On the back of a laboratory furnace the mains cord leaves through a bush. A small roof is to keep drips and knocks from above off the cord there. Sizes in mm are from the cord's axis, seen from behind, and out from the wall.

- The cord is 8.5 thick. Its bush has a rim 19 across that stands 3 off the wall.
- The cord leaves straight out, then hangs down to the left; that way stays open.
- Shelter at least the first 25 of cord.
- One tapping screw 4.2, head 8 across, enters the wall 17 to the right and 2 up. A screwdriver must reach it.
- Room on the wall: 14 up to the cabinet cover's lip, 9.5 down and 33 right to other bushes, 13 left.
- A hand may push down on the outer edge with 20 N.
- 200 a year, indoors.

The hood needs a roof above the cord, a foot under the screw and something stiff between them. That is three plates at right angles, which nylon powder printing makes in one piece without supports. At 200 a year a mould would not pay. PA12 is tough enough for knocks and doesn't conduct.

The roof is 3 thick and reaches 30 out. Its underside is 10.5 above the cord, which clears the bush's rim by 1. Its top, at 13.5, stays 0.5 under the cover's lip.

A web, 2 thick, runs from foot to roof on the right of the cord, 0.5 from the rim. It tapers outward, as the bending does. Left and underside are open for the cord.

The foot is 3 thick and reaches 9 below the screw. A push of 20 N at the roof's edge tips the hood about that lower edge and pulls the screw with 20 x 30 / 9 = 67 N. The screw's head stands 1 clear of the web.

The part in OpenSCAD (millimetres):

```openscad
// Cord hood. Roof over the mains cord; the origin is on the cord's hole.

$fn = 96;
eps = 0.01;

CLEAR = 4.5;
CORD_HOLE = [-236, 297];
HOOD_SCREW = [-219, 299];
HOOD_T = 3;
HOOD_ROOF_T = 3;
HOOD_WEB_T = 2;
HOOD_REACH = 30;
// from the cord's hole
HOOD_TOP = 13.5;
HOOD_FOOT = -7;
HOOD_WEB = 10;
HOOD_TOE = 30;
HOOD_SHOULDER = 18;
HOOD_ROOF = [[-10, 0], [16, 0], [14, HOOD_REACH, 3], [-4, HOOD_REACH, 3]];
HOOD_WEB_REACH = [4, 22];

screw = HOOD_SCREW - CORD_HOLE;
eaves = HOOD_TOP - HOOD_ROOF_T;

function heading(a, b) = atan2(b[1] - a[1], b[0] - a[0]);

// Arc of radius r in the corner b of a counterclockwise outline a, b, c
function arc(a, b, c, r, steps = 24) =
    let (
        start = heading(a, b) - 90,
        turn = (heading(b, c) - heading(a, b) + 360) % 360,
        middle = start + turn / 2,
        centre = [b[0], b[1]] - r / cos(turn / 2) * [cos(middle), sin(middle)]
    )
    [for (i = [0 : steps])
        let (t = start + turn * i / steps)
        centre + r * [cos(t), sin(t)]];

// An outline through points [u, v], or [u, v, corner radius], counterclockwise.
module outline(points) {
    n = len(points);
    polygon([for (i = [0 : n - 1])
        let (p = points[i])
        each len(p) == 3
            ? arc(points[(i + n - 1) % n], p, points[(i + 1) % n], p[2])
            : [p]]);
}

module drill(d, depth, place) {
    translate([place[0], place[1], -eps])
        cylinder(d = d, h = depth + 2 * eps);
}

module foot() {
    linear_extrude(HOOD_T)
        outline([[HOOD_WEB, HOOD_FOOT], [HOOD_TOE, HOOD_FOOT],
                 [HOOD_SHOULDER, HOOD_TOP], [HOOD_WEB, HOOD_TOP]]);
}

module roof() {
    translate([0, HOOD_TOP, 0])
        rotate([90, 0, 0])
            linear_extrude(HOOD_ROOF_T)
                outline(HOOD_ROOF);
}

// The web runs slightly into the roof.
module web() {
    translate([HOOD_WEB, 0, 0])
        rotate([90, 0, 90])
            linear_extrude(HOOD_WEB_T)
                outline([[HOOD_FOOT, 0], [eaves + eps, 0],
                         [eaves + eps, HOOD_WEB_REACH[1]], [eaves, HOOD_WEB_REACH[1]],
                         [HOOD_FOOT, HOOD_WEB_REACH[0]]]);
}

difference() {
    // Foot, roof and web
    union() {
        foot();
        roof();
        web();
    }
    drill(CLEAR, HOOD_T, screw);
}
```
